Datum: carriage middle at floor level; y along the travel.
- Joins a measuring column to the two steel shoulders that carry it.
- Shoulders: inner faces x ±297.5, 580 long, tops z 50. Each has six M12 at z 28, pitch 100, and two 10 mm dowels at y ±200.
- Column foot: 350 wide, y -300 to 330, seat z 90.5. M16 at x ±147, y -200, -40, 120, 280; dowels at (-147, -120) and (147, 200).
- Belt rollers: M8 pins on faces at x ±280, at y ±372, z 38 and y ±445, z 21. The belts pass above z 50 outside x ±285.
- Cables rise at x 225 to 297, y 300 to 345.
- Cover posts: M6 at (±240, -380), (±240, 410), (±60, 410), z 86. Circuit board: four M3 round (238, 90), 66 apart in x and 100 in y.
- Load: 5.3 kN down; about 6 kN m fore and aft at an end stop.
- 80 a year.

This piece ties together faces on three levels and has to be stiff in a height of about 85 mm. A ribbed aluminium sand casting does that with little moving mass, and 80 a year carry a pattern.

The underside stays 6 mm clear of the floor. Nine drafted bays leave a 24 mm top skin and 20 mm ribs. The walls at the shoulders are 35 mm thick, which gives the M12 screws 20 mm of thread.

At an end stop, 6 kN m over the 480 mm between the outer M16 rows is 12.5 kN on a pair of screws. They have 25 mm of thread.

Only the column's pad, the outline and the rebates for the belts are milled, in one set-up. Eight plain holes hold the casting down meanwhile. A notch in one side lets the cables up. The ends narrow to x ±280, where the rollers' pins screw in.

The part in FreeCAD (millimetres):

```python
"""X deck."""

import math

import FreeCAD as App
import Part
from FreeCAD import Vector

GAUGE = 310
BAND_W = 50
SHOULDER_L = 580
SHOULDER_WEB = 25
SHOULDER_TOP = 50
DECK_L, DECK_Z, DECK_TOP, DECK_PAD, DECK_SKIN, DECK_END = 920, 6, 86, 90.5, 24, 280
DECK_HALF, DECK_REBATE = GAUGE - SHOULDER_WEB / 2, GAUGE - BAND_W / 2 - 2
DECK_NOTCH = (220, 294, 350)  # the cables' way up: its x, and its y from and to
DECK_CLAMPS = [(x, y) for x in (-240, 240) for y in (-280, -110, 30, 170)]  # holes that hold the casting for milling
HIGH_ROLLER = (372, 38)
LOW_ROLLER = (445, 21)
COLUMN_Y = -280  # from the carriage's middle
FLANGE, FLANGE_T = (350, -20, 610), 24.5  # width, y from and to
POST_L = 100
BOARD_HOLES = (100, 66)
PITCH = {3: 0.5, 6: 1, 8: 1.25, 12: 1.75, 16: 2}
DOWEL_SEAT = 9.98
X = Vector(1, 0, 0)
Z = Vector(0, 0, 1)


def frame(origin, z=Z):
    return App.Placement(Vector(*origin), App.Rotation(Z, z))


def spots(normal, points):
    return [frame(p, normal) for p in points]


def row(count, pitch):
    return [(k - (count - 1) / 2) * pitch for k in range(count)]


class Fix:
    """A set of like screws. Each place lies on the tapped face and looks toward the head; grip is what the screw clamps."""

    def __init__(self, m, length, grip, places):
        self.m, self.length, self.grip, self.places = m, length, grip, places

    def at(self, *frames):
        return Fix(self.m, self.length, self.grip, [f * p for f in frames for p in self.places])


INNER = App.Placement()
OUTER = App.Placement(Vector(0, 0, 0), App.Rotation(Z, 180))
DECK_FIX = Fix(12, 45, SHOULDER_WEB, spots(X, [(DECK_HALF, y, 28) for y in row(6, 100)]))
DECK_DOWELS = spots(X, [(DECK_HALF, y, 28) for y in row(2, 400)])
ROLLERS = [frame((s * DECK_END, t * y, z), X * s) for s in (1, -1) for t in (1, -1) for y, z in (HIGH_ROLLER, LOW_ROLLER)]
ROLLER_FIX = Fix(8, 13, 0, ROLLERS)
SHROUD_POSTS = Fix(6, POST_L, POST_L - 10, [frame((s * x, y, DECK_TOP)) for s in (1, -1) for x, y in ((240, -380), (240, 410), (60, 410))])
FOOT_BOARD = App.Placement(Vector(238, 90, DECK_TOP), App.Rotation(Z, 90))
BOARD_FIX = Fix(3, 10, 4, [frame((x, y, 0)) for x in row(2, BOARD_HOLES[0]) for y in row(2, BOARD_HOLES[1])])
COLUMN = frame((0, COLUMN_Y, 0))
FLANGE_FIX = Fix(16, 50, FLANGE_T, [frame((x, y, DECK_PAD)) for x in row(2, 294) for y in (80, 240, 400, 560)])
FLANGE_DOWELS = [frame((-147, 160, DECK_PAD)), frame((147, 480, DECK_PAD))]


def turned(profile):
    """The solid that the outline (r, z) sweeps about z."""
    points = [Vector(r, 0, z) for r, z in profile]
    return Part.Face(Part.makePolygon([*points, points[0]])).revolve(Vector(0, 0, 0), Z, 360)


def sink(places, profile):
    tool = turned(profile)
    return [tool.transformed(p.toMatrix()) for p in places]


def tap(fix):
    """Blind tapped holes for these screws, with the thread two pitches and the drill four past the tip."""
    pitch = PITCH[fix.m]
    deep, core = fix.length - fix.grip + 2 * pitch, round(fix.m - pitch, 1) / 2
    end = deep + 2 * pitch
    return sink(fix.places, [(0, 0.5), (fix.m / 2, 0.5), (fix.m / 2, -deep), (core, -deep), (core, -end), (0, -end - 0.6 * core)])


def outline(points, height, inset=0.0):
    """A wire through these square corners, moved inward by inset; a third number rounds that corner."""
    area = sum(a[0] * b[1] - b[0] * a[1] for a, b in zip(points, [*points[1:], points[0]]))
    points = points if area > 0 else points[::-1]
    places = [Vector(p[0], p[1], height) for p in points]
    bends = []
    for k, p in enumerate(points):
        u = (places[k] - places[k - 1]).normalize()
        v = (places[(k + 1) % len(places)] - places[k]).normalize()
        turn = u.cross(v).z  # 1 at an outer corner, -1 at an inner one
        corner = places[k] + (v - u) * (turn * inset)
        if len(p) > 2:
            r = p[2] - turn * inset
            bends.append((corner - u * r, corner + (v - u) * (r * (1 - math.sqrt(0.5))), corner + v * r))
        else:
            bends.append((corner,))
    edges = []
    for k, bend in enumerate(bends):
        edges.append(Part.LineSegment(bends[k - 1][-1], bend[0]).toShape())
        if len(bend) > 1:
            edges.append(Part.Arc(*bend).toShape())
    return Part.Wire(edges)


def drafted(points, z0, z1, taper):
    """The solid on this outline, from z0 up to z1, that narrows by the taper."""
    inset = (z1 - z0) * math.tan(math.radians(taper))
    return Part.makeLoft([outline(points, z0), outline(points, z1, inset)], True, True)


def corners(x0, x1, y0, y1, r=None):
    return [(x, y, r) if r else (x, y) for x, y in ((x0, y0), (x1, y0), (x1, y1), (x0, y1))]


def deck_casting():
    """The outline is square, as milled."""
    a, b, c, d = DECK_HALF, DECK_END, SHOULDER_L / 2, DECK_L / 2
    x, y0, y1 = DECK_NOTCH
    edge = [(b, -d, 10), (b, -c, 11), (a, -c), (a, y0), (x, y0, 14), (x, y1, 14), (b, y1), (b, d, 10),
            (-b, d, 10), (-b, c, 11), (-a, c), (-a, -c), (-b, -c, 11), (-b, -d, 10)]
    bays = [corners(s * 10, s * 262, *ys) for s in (1, -1) for ys in ((-270, -120), (-100, 20), (40, 160))]
    bays += [corners(-252, 252, -438, -290), corners(-254, -10, 180, 438),
             [(10, 180), (262, 180), (262, 272), (198, 272), (198, 382), (252, 382), (252, 438), (10, 438)]]

    deck = Part.Face(outline(edge, DECK_Z)).extrude(Vector(0, 0, DECK_TOP - DECK_Z))
    px, py0, py1 = FLANGE[0] / 2 + 4, COLUMN_Y + FLANGE[1] - 4, COLUMN_Y + FLANGE[2] + 4
    pad = drafted(corners(-px, px, py0, py1, 12), DECK_TOP, DECK_PAD, 10)
    deck = deck.fuse(pad).removeSplitter()
    foot = [e for e in deck.Edges
            if abs(e.CenterOfMass.z - DECK_TOP) < 0.01
            and abs(e.CenterOfMass.x) < px + 1 and py0 - 1 < e.CenterOfMass.y < py1 + 1]
    deck = deck.makeFillet(3, foot)

    pockets = []
    ceiling = DECK_TOP - DECK_SKIN
    for bay in bays:
        pocket = drafted([(*p, 22) for p in bay], DECK_Z, ceiling, 2)
        pockets.append(pocket.makeFillet(8, [e for e in pocket.Edges if abs(e.CenterOfMass.z - ceiling) < 0.01]))
    return deck.cut(pockets)


deck = deck_casting()
# the dust belts pass over these rebates
rebates = [Part.makeBox(GAUGE - DECK_REBATE, DECK_L, DECK_TOP - SHOULDER_TOP, Vector(x, -DECK_L / 2, SHOULDER_TOP))
           for x in (DECK_REBATE, -GAUGE)]
deck = deck.cut(rebates)

holes = tap(DECK_FIX.at(INNER, OUTER))
holes += tap(ROLLER_FIX)
holes += tap(FLANGE_FIX.at(COLUMN))
holes += tap(SHROUD_POSTS)
holes += tap(BOARD_FIX.at(FOOT_BOARD))
dowels = [*[f * p for f in (INNER, OUTER) for p in DECK_DOWELS], *[COLUMN * p for p in FLANGE_DOWELS]]
holes += sink(dowels, [(0, 0), (DOWEL_SEAT / 2, 0), (DOWEL_SEAT / 2, -20), (0, -23)])
holes += [Part.makeCylinder(9 / 2, DECK_TOP - DECK_Z, Vector(x, y, DECK_Z)) for x, y in DECK_CLAMPS]

result = deck.cut(holes).removeSplitter()
Part.show(result)
```
